Two thrusters hang from this cross-beam near the bow of an underwater vehicle, and a foam pack rests on its flat top. Take x from the vehicle's stern and y from its centreline. The beam spans between side plates at y ±810, where M12 screws enter its ends at x 2030 and 2080, 12.5 mm below the top. Each thruster's foot, 80 mm wide along the thrust, is held from below by M16 screws at (1997, ±260) and (2206, ±469). Its shaft lies 258 mm below the beam's top and pushes or pulls with 5 kN, at 45 degrees to the centreline. Two M16 tie rods at (2070, ±480) pull upward with 20 kN each, to hold the foam down. It works in sea water; 12 a year.

The thrusters' tilting moment is the load to design for. With a beam 25 thick the shaft is 233 mm below its underside, so 5 kN levers on half the foot's width: 5 × 233/40 = 29 kN, shared by two screws. A 25 mm plate offers an M16 thread one and a half diameters of depth, and leaves 6.5 mm on each side of the M12 threads in its ends.

I rout it from 6061 plate, because the bolts don't lie on a straight line. The beam is a strip 95 wide at the side plates. It swells forward to x 2245 round the outer thruster screws, and in the middle it runs from x 1965 to 2120. That leaves at least 32 mm from the centre of any thruster screw to an edge. Large radii join the widths.

All tie-rod and thruster holes are tapped straight through. Hard anodising, 40 µm thick, protects it from the sea.

CAD program (OpenSCAD, mm):

```openscad
// Fore beam.

$fn = 96;

HALF_WIDTH = 850;
PLATE = 40;
INNER = HALF_WIDTH - PLATE;
UPPER_BEAM = 25;
FORE_BEAM_SCREWS = [2030, 2080];
TIE_RODS = [for (s = [-1, 1]) [2070, s * 480]];
CAN_LENGTH = 150;
MOUTH = 315;
PYLON_Z = -CAN_LENGTH / 2;
PYLON_EARS = [-148, 148];
MOUTH_Y = 640;
FORE_MOUTH = 1826;
ARC_STEPS = 16;
eps = 0.1;

function unit(v) = v / norm(v);

// The points of a corner p between its neighbours a and b, rounded by r.
function corner(a, p, b, r) =
    r == 0 ? [p] :
    let (
        back = unit(a - p),
        on = unit(b - p),
        half = acos(back * on) / 2,
        centre = p + unit(back + on) * r / sin(half),
        from = p + back * r / tan(half) - centre,
        start = atan2(from[1], from[0]),
        turn = sign(cross(-back, on)) * (180 - 2 * half)
    )
    [for (i = [0:ARC_STEPS])
        let (t = start + turn * i / ARC_STEPS)
        centre + r * [cos(t), sin(t)]];

// A face through corners [x, y, r], where r rounds the corner.
module outline(corners) {
    n = len(corners);
    points = [for (c = corners) [c[0], c[1]]];
    polygon([for (k = [0:n - 1])
        each corner(points[(k + n - 1) % n], points[k], points[(k + 1) % n], corners[k][2])]);
}

// An outline that is symmetric about the x axis, from the corners of one half.
module both_sides(corners) {
    outline(concat(corners,
        [for (k = [len(corners) - 1:-1:0]) [corners[k][0], -corners[k][1], corners[k][2]]]));
}

// Tapped holes in both of two opposite faces.
module end_taps(size, half, depth, spots) {
    for (s = [-1, 1], p = spots)
        translate([p[0], s * (half - depth), p[1]])
            rotate([-90 * s, 0, 0])
                cylinder(d = size, h = depth + eps);
}

// Where the bolts of the fore level thrusters enter their beam.
module pylon_seats() {
    for (side = [-1, 1], y = PYLON_EARS)
        translate([FORE_MOUTH, side * MOUTH_Y, 0])
            rotate(side * 135)
                translate([PYLON_Z - MOUTH, y, 0])
                    children();
}

module through_hole(d) {
    translate([0, 0, -eps])
        cylinder(d = d, h = UPPER_BEAM + 2 * eps);
}

difference() {
    linear_extrude(UPPER_BEAM)
        both_sides([
            [1965, 320, 100], [2008, 420, 100], [2008, INNER, 0], [2103, INNER, 0],
            [2103, 620, 80], [2245, 490, 30], [2245, 420, 40], [2120, 220, 100]
        ]);

    end_taps(12, INNER, 28, [for (x = FORE_BEAM_SCREWS) [x, UPPER_BEAM / 2]]);

    for (p = TIE_RODS)
        translate(p)
            through_hole(16);
    pylon_seats()
        through_hole(16);
}
```
